Upper half of the housing that holds a drone's motor on the end of its arm. Datum: where the rotor's axis crosses the arm's; x points outward.

- Arm: carbon tube 40 × 36 mm, ending at x = −94, with a 6.2 mm hole on top at x = −116 that sets the motor's angle.
- Motor: flat foot 26 mm above the datum, four M4 screws from below at (±20, ±9). Its leads come down at x = −36 through a 7 × 17 mm grommet.
- Speed controller: hangs inside, its heat block against the roof, two M3 screws at (−57, ±7). It must be cooled.
- Lower half: meets this one at the arm's mid-plane, with M4 screws from below at x = −148, −106 and −14, y = ±27.5. Silicone seals the seam once they are tight.
- Lamp: 37 mm, in the end at x = 50.
- Thrust: 220 N upward. Rain and spray. 6,000 a year.

This half has to carry thrust and lose heat, so it is aluminium. At 6,000 a year a die-casting tool pays, and gives a 2.5 mm wall with ribs and fins in one shot.

Ribs at x = −161, −119 and −94 form saddles for the tube. With 220 N at the rotor, this half presses down on the tube at x = −161 with 220 × 94 / 67 = 310 N. The 530 N at the tube's end bears on the lower half, and passes through the screws. The halves are drawn with a 0.6 mm gap between them, so the screws squeeze the tube before the housing closes. The two outermost lugs, beyond the tube, have raised pads, so they close with little bending.

A 6 mm peg under the roof drops through the tube's hole. It sets the motor's angle and stops the mount from turning or sliding.

Eight fins, 2.8 mm thick, stand on the roof inboard of the motor, in the rotor's downwash. The lugs are tapped directly, which saves six nuts.

The model, in build123d:

```python
"""Mount top."""

from functools import cache
from build123d import *

TUBE_D, TUBE_BORE = 40, 36
MOUNT_IN = -164
MOUNT_OUT = 50
MOUNT_W = 47
MOUNT_H = 26
MOUNT_WALL = 2.5
SPLIT = 0.3
TUBE_END, SADDLES = -94, (-161, -119, -94)
TUBE_PEG, TUBE_PEG_D = (-116, 0), 6  # sets the motor's lean and keeps the mount from turning
MOUNT_LUGS = [(x, s * 27.5) for x in (-148, -106, -14) for s in (1, -1)]
LUG_H = 7
RIM_Y, RIM_H = 27, 3  # a ridge stiffens the seam beside the motor
FINS, FIN_PITCH, FIN_FIRST, FIN_TOP, HOOD_TOP = 8, 7, -113, 38, 41
PHASE_X = -36
PHASE_SLOT = (7, 17, 3)
LAMP_D = 37
MOTOR_SCREWS = [(x, y) for x in (-20, 20) for y in (-9, 9)]
ESC_SCREWS = [(-57, -7), (-57, 7)]
ADD, CUT, KEEP = Mode.ADD, Mode.SUBTRACT, Mode.INTERSECT


def both_sides(half):
    return [*half, *((-p[0], *p[1:]) for p in reversed(half))]


def outline(points, inset=0):
    """A polygon of (x, y) or (x, y, corner radius)."""
    with BuildSketch() as s:
        turn = sum(a[0] * b[1] - a[1] * b[0] for a, b in zip(points, [*points[1:], points[0]]))
        Polygon(*[p[:2] for p in points][::1 if turn > 0 else -1], align=None)
        for x, y, r in (p for p in points if len(p) == 3):
            fillet(s.vertices().sort_by_distance((x, y, 0))[0], r)
    return Face(s.face().outer_wire().offset_2d(-inset)) if inset else s.face()


def rect(x0, x1, y0, y1, r=0):
    with BuildSketch() as s, Locations(((x0 + x1) / 2, (y0 + y1) / 2)):
        RectangleRounded(abs(x1 - x0), abs(y1 - y0), r) if r else Rectangle(abs(x1 - x0), abs(y1 - y0))
    return s.face()


def centred(w, h, r=0, at=(0, 0)):
    return rect(at[0] - w / 2, at[0] + w / 2, at[1] - h / 2, at[1] + h / 2, r)


def disc(d, at=(0, 0)):
    return Face(Wire.make_circle(d / 2, Plane((*at, 0))))


def pad(sketch, start, end, draft=0, mode=ADD, on=Plane.XY):
    """Extrudes a sketch (or several) from one height over the plane to another; draft narrows it on the way."""
    solids = []
    for face in sketch if isinstance(sketch, list) else [sketch]:
        solid = Solid.extrude(Pos(0, 0, start) * face, (0, 0, end - start))
        if draft:
            sides = [f for f in solid.faces() if abs(f.normal_at().Z) < 0.5]
            solid = solid.draft(sides, Plane((0, 0, start), z_dir=(0, 0, end - start)), draft)
        solids.append(solid.moved(on.location))
    add(solids, mode=mode)


def holes(spots, d, start, end, on=Plane.XY, draft=0):
    pad([disc(d, at) for at in spots], start, end, draft, CUT, on)


def mount_top_skin(inset=0):
    with BuildPart() as p:
        pad(rect(MOUNT_IN + inset, MOUNT_OUT - inset, inset - MOUNT_W / 2, MOUNT_W / 2 - inset, 4 - inset), SPLIT, MOUNT_H - inset, 1.5)
        pad(outline(both_sides([(26, -5), (26, 13), (15.5, MOUNT_H + 0.5, 6)]), inset), MOUNT_IN, MOUNT_OUT, mode=KEEP, on=Plane.YZ)
        pad(rect(MOUNT_IN + 3 + inset, SADDLES[1] - inset, inset - 18, 18 - inset, 6 - inset), 15, HOOD_TOP - inset, 3)
        fillet(p.edges().group_by(Axis.Z)[-1], 4 - inset)
    return p.part


def mount_half(skin, way, depth, lug_h, screw_d):
    """A hollow half of the mount with its saddles for the tube, its lugs and the lamp's opening."""
    with BuildPart() as room:
        add(skin(MOUNT_WALL))
        pad([centred(2.6, 60, 0, (x, 0)) for x in SADDLES], 0, way * depth, -0.8, CUT)
    add(skin())
    pad([centred(10, 14, 4.5, (x, y * (1 - 2 / abs(y)))) for x, y in MOUNT_LUGS], way * SPLIT, way * lug_h, 2)
    pad(Rot(0, 0, -90) * outline(both_sides([(RIM_Y, MOUNT_LUGS[2][0]), (RIM_Y, 30, 8), (MOUNT_W / 2 - 1, 42)])), way * SPLIT, way * RIM_H, 2)
    add(room.part, mode=CUT)
    holes([(0, 0)], TUBE_D, MOUNT_IN - 1, TUBE_END, Plane.YZ)
    holes([(0, 0)], TUBE_BORE, TUBE_END, TUBE_END + 4, Plane.YZ)
    holes([(0, 0)], LAMP_D + 0.1, MOUNT_OUT - 5, MOUNT_OUT + 1, Plane.YZ)
    holes(MOUNT_LUGS, screw_d, 0, way * lug_h) if screw_d else None


@cache
def mount_top_casting():
    with BuildPart() as p:
        mount_half(mount_top_skin, 1, HOOD_TOP, LUG_H, None)
        pad([centred(2.8, 28, 1, (FIN_FIRST + k * FIN_PITCH, 0)) for k in range(FINS)], MOUNT_H - 1, FIN_TOP, 2)
        pad(disc(TUBE_PEG_D + 0.1, TUBE_PEG), MOUNT_H - 1, TUBE_BORE / 2 - 0.5, 0.8)
        pad([disc(8, at) for at in MOUNT_LUGS if at[0] > TUBE_END], SPLIT, 0.2 - SPLIT, 2)  # the outer lugs close on these pads once the saddles have bitten
        pad(centred(*PHASE_SLOT, (PHASE_X, 0)), MOUNT_H - MOUNT_WALL, MOUNT_H, 4, CUT)
    return p.part


with BuildPart() as p:
    add(mount_top_casting())
    holes(MOUNT_LUGS, 4, -SPLIT, LUG_H)
    holes(MOTOR_SCREWS, 4.3, 20, MOUNT_H)
    holes(ESC_SCREWS, 3.4, 20, MOUNT_H)

result = p.part
```
